A sealed transformer vents slow overpressure through a small valve on top of its oil gauge, and this is the valve's body, 500 a year: a flat rubber-faced disc, 28 mm across and pressed down with 10.4 N, must lift off it at 25 to 27 kPa. Heights count from the shoulder that rests on the gauge tube's seal: below, an M42 x 1.5 thread enters the tube and the end face presses a glass of 40 mm outside and 35 mm bore at 12 mm down; above, the disc seals at 5 mm, and a hood screws in with M38 x 1, its lower end at 8 and its shoulder at 14. A clip for transport grips a groove 3 mm wide and 49 mm across, centred at 5 mm, in a 52 mm rim, and rain must not collect at the seat.

Force and pressure fix the seat: 10.4 N at 25 to 27 kPa needs about 400 mm². A lip of 23 mm outside and 22.4 mm inside gives 25.0 kPa on the larger circle and 26.4 kPa on the smaller. Only 0.3 mm wide, it leaves little doubt about which area the gas acts on.

A moat, 6 mm wide and 3.5 mm deep, surrounds the lip. Six 6 mm outlets lead from it through the rim, their lowest point 0.3 mm under the moat's floor, so water runs out instead of standing at the rubber.

The through bore is 21 mm. That leaves the lower end wide enough to press the glass's seal evenly.

Everything but the outlets is round, so the body is turned from 6061-T6. Seat, chamber and hood thread are cut in one chucking, which keeps the disc's guide true to the lip. The alloy itself stands the weather.

The model, in FreeCAD:

```python
"""Relief body. Screws into the tube and clamps the glass; the groove takes the lock. The seat's narrow lip stands in a moat, which the outlets drain.
The shoulder that rests on the tube's seal is at z = 302, not at zero."""

import math
import FreeCAD as App
import Part
from FreeCAD import Vector


class Thread:
    def __init__(self, d, pitch):
        self.d = d
        self.pitch = pitch


G_HALF = Thread(20.955, 1.814)  # ISO 228 G1/2
UNDERCUT_W = {1: 2, 1.5: 3, G_HALF.pitch: 3, 2: 3}  # by pitch
MOUTH_EDGE = 0.3
VALVE_THREAD = Thread(42, 1.5)
HOOD_THREAD = Thread(38, 1)
GAUGE_TOP = 302
VALVE_END = 290
VALVE_D = 52
VALVE_TOP = 316
LOCK_GROOVE_Z = 307
LOCK_GROOVE_W = 3
LOCK_GROOVE_D = 49
VALVE_BORE = 21
VALVE_SEAT = 307
VALVE_CHAMBER = 35
HOOD_END = 310
LIP_D = 23
LIP_W = 0.3
MOAT_W = 6
MOAT_DEPTH = 3.5
VENTS = 6
VENT_D = 6
VENT_Z = 306.2
VENT_DEPTH = (VALVE_D - VALVE_CHAMBER) / 2 + 1


def turned(profile):
    """A body of revolution about z from its (r, z) half section."""
    points = [Vector(r, 0, z) for r, z in profile]
    face = Part.Face(Part.makePolygon(points + points[:1]))
    return face.revolve(Vector(0, 0, 0), Vector(0, 0, 1), 360)


def ring(outside, bore, height, z):
    base = Vector(0, 0, z)
    return Part.makeCylinder(outside / 2, height, base).cut(Part.makeCylinder(bore / 2, height, base))


def outside_thread(thread, shoulder, tip):
    """Corners of a half section, from the undercut at the shoulder to the chamfer at the tip."""
    way, r, depth, edge = math.copysign(1, tip - shoulder), thread.d / 2, 0.75 * thread.pitch, thread.pitch / 2
    neck = shoulder + way * UNDERCUT_W[thread.pitch]
    return [(r - depth, shoulder), (r - depth, neck), (r, neck), (r, tip - way * edge), (r - edge, tip)]


def inside_thread(thread, floor, mouth):
    """Corners of a half section, from the undercut at the floor to the chamfer at the mouth."""
    way, r = math.copysign(1, mouth - floor), thread.d / 2
    neck = floor + way * UNDERCUT_W[thread.pitch]
    return [(r + MOUTH_EDGE, floor), (r + MOUTH_EDGE, neck), (r, neck), (r, mouth - way * MOUTH_EDGE), (r + MOUTH_EDGE, mouth)]


def turned_relief_body():
    bore, r, chamber, undercut = VALVE_BORE / 2, VALVE_D / 2, VALVE_CHAMBER / 2, HOOD_END - UNDERCUT_W[HOOD_THREAD.pitch]
    lip = LIP_D / 2 - LIP_W
    body = turned([(bore, VALVE_END), *outside_thread(VALVE_THREAD, GAUGE_TOP, VALVE_END)[::-1], (r, GAUGE_TOP), (r, VALVE_TOP),
                   *inside_thread(HOOD_THREAD, undercut, VALVE_TOP)[::-1], (chamber, undercut), (chamber, VALVE_SEAT),
                   (lip, VALVE_SEAT), (bore, VALVE_SEAT - lip + bore)])
    rims = [e for e in body.Edges if isinstance(e.Curve, Part.Circle) and abs(e.Curve.Radius - r) < 1e-6]
    body = body.makeFillet(1, rims)
    return body.cut(ring(VALVE_D, LOCK_GROOVE_D, LOCK_GROOVE_W, LOCK_GROOVE_Z - LOCK_GROOVE_W / 2))


part = turned_relief_body()
part = part.cut(ring(LIP_D + 2 * MOAT_W, LIP_D, MOAT_DEPTH, VALVE_SEAT - MOAT_DEPTH)).removeSplitter()
vent = Part.makeCylinder(VENT_D / 2, VENT_DEPTH, Vector(VALVE_D / 2, 0, VENT_Z), Vector(-1, 0, 0))
for i in range(VENTS):
    part = part.cut(vent.rotated(Vector(0, 0, 0), Vector(0, 0, 1), i * 360 / VENTS))

result = part.removeSplitter()
Part.show(result)
```
